A toothed belt crosses the rear of an engraver inside a cover that is open below and partly open in front; this part shuts it in, so that neither fingers nor chips reach it. Measure from the inner face of the cover's rear sheet and from that sheet's lower edge. The cover's front lip has its face 15.5 mm forward and ends 47 mm up; the 9 mm wide belt runs 8.5 mm forward, between 28 and 50 mm up. M3 screws come through the rear sheet 6 mm up, at the middle and 150 mm to each side. The side covers' lips stand 385 mm apart and end 43 mm up; below them the sides are open for a moving gantry, which passes 18 mm forward. The belt runs on through these openings to a pulley on each side, whose flange begins 204 mm from the middle and 27.5 mm up; on the right, seen from the front, its idler's arm stands before it, up to 34.6 mm up. Stock passes under the lower edge. The yearly need is 300.

The guard must carry the lip's face downward, turn back under the belt and reach the screws. That is a Z section, so it is one strip of 1.5 mm steel with two opposite bends, powder coated.

The front wall stands in line with the lip and begins 0.5 mm below it. It is 33 mm high and leaves 1 mm to the belt's edge and 2.5 mm to the passing gantry. The floor turns back 13.5 mm up, well under the belt. The rear flange drops from there to the cover's lower edge, so nothing hangs into the way of the stock.

At 383 mm long it has 1 mm free at each end. Three 4.2 mm holes in the flange take M3 clinch nuts, so the screws go in from the rear and no loose nut has to be held.

The guard alone doesn't keep fingers and chips out at its ends. Below the side covers' lips the belt lies open for 12.5 mm between the guard and each pulley's flange, which lets a fingertip in. A finger also passes under the flange and reaches the belt from below. Wider ends on the guard would strike the side frames' caps as it is lifted in from below, so the pieces beside it must close these gaps, which they don't yet do. The side covers' designer is asked for a 1.5 mm steel tab on each cover, in line with the guard's front wall, from the lip out to 203 mm from the middle, 1 mm short of the flange. On the left it reaches down to 13.5 mm up; on the right it stops 36 mm up, just above the idler's arm. The cap that closes each side frame at the rear ends 7 mm up; its designer is asked to carry the outer leg up and turn it inward as a 1.5 mm steel plate below the pulley, in line with the tab, from 7 to 26 mm up. That leaves 1.5 mm under the flange. The plate ends 204 mm from the middle on the left, and 212 mm on the right, clear of the idler and its arm. The guard clears the tabs by 1 mm at each end, as it does the lips. The machine mustn't run until tabs and plates are fitted and both ends have been tried with a 12 mm test finger. The model below holds the guard alone.

The model, in build123d:

```python
"""Belt guard, as it stands in the machine: x = 0 in its middle, +y to the rear, z up.
The inner face of the cover's rear sheet is at y = 517.5, and that sheet's lower edge at z = 193."""

from build123d import *

BASE_L = 516
THIN = 1.5
SEAM = 0.5  # gap under the cover's lip, and half the gap at each end
FRAME_IN = 194
COVER_IN = FRAME_IN - THIN
COVER_TOP = 250
COVER_BACK = BASE_L + THIN
REAR_FRONT = BASE_L - 14  # front face of the cover's lip and of the guard
REAR_LIP = 10  # height of the cover's lip; the guard carries its face on down
REAR_LOW = 193
BELT_GUARD_LOW, BELT_GUARD_SCREWS = 206.5, [(x, 199) for x in (-150, 0, 150)]
CLINCH = {3: (4.2, 6.3, 1.5), 4: (5.4, 7.9, 2), 5: (6.4, 8.7, 2)}  # hole, body, height
X, Y, Z = Vector(1, 0, 0), Vector(0, 1, 0), Vector(0, 0, 1)
CUT = Mode.SUBTRACT


def at(x, y, z, way=Z, along=None):
    """A place whose z axis points along way."""
    return Plane((x, y, z), x_dir=along, z_dir=way).location


def outline(points):
    """A sketch through corners (u, v), or (u, v, radius) where one is rounded."""
    with BuildSketch(mode=Mode.PRIVATE) as sketch:
        with BuildLine():
            Polyline(*[p[:2] for p in points], close=True)
        make_face()
        for u, v, radius in (p for p in points if len(p) == 3):
            fillet(sketch.vertices().sort_by_distance((u, v, 0))[0], radius)
    return sketch.sketch


def prism(way, sketch, start, end, mode=Mode.ADD):
    """Extrudes a sketch in (y, z), (x, z) or (x, y) along X, Y or Z."""
    plane = Plane.YZ if way == X else Plane.XZ if way == Y else Plane.XY
    extrude(Pos(way * start) * plane.location * sketch, amount=end - start, dir=way, mode=mode)


def folded(points, thickness):
    """The section of a folded sheet, which lies to the left of the points."""
    corners = [Vector(p) for p in points]
    sides = [Z.cross(b - a).normalized() for a, b in zip(corners, corners[1:])]
    inside = [c + (a + b) * thickness / (1 + a.dot(b)) for c, a, b in zip(corners, sides[:1] + sides, sides + sides[-1:])]
    radii = [thickness * (2 if a.cross(b).Z > 0 else 1) for a, b in zip(sides, sides[1:])]
    skin = lambda chain, bends: [(chain[0].X, chain[0].Y), *[(p.X, p.Y, radius) for p, radius in zip(chain[1:], bends)], (chain[-1].X, chain[-1].Y)]
    return outline(skin(corners, radii) + skin(inside, [3 * thickness - radius for radius in radii])[::-1])


def drill(places, d, depth, sink=0):
    """Holes from each place into the work; sink: the diameter of a 90 degree countersink or lead-in."""
    with Locations(*places):
        Cylinder(d / 2, depth, align=(Align.CENTER, Align.CENTER, Align.MAX), mode=CUT)
        if sink:
            Cone(d / 2, sink / 2, (sink - d) / 2, align=(Align.CENTER, Align.CENTER, Align.MAX), mode=CUT)


t, back = THIN, COVER_BACK - THIN
with BuildPart() as guard:
    prism(X, folded([(REAR_FRONT, COVER_TOP - REAR_LIP - SEAM), (REAR_FRONT, BELT_GUARD_LOW), (back, BELT_GUARD_LOW), (back, REAR_LOW)], t), 2 * SEAM - COVER_IN, COVER_IN - 2 * SEAM)
    drill([at(x, COVER_BACK, z, Y) for x, z in BELT_GUARD_SCREWS], CLINCH[3][0], t)

result = guard.part
```
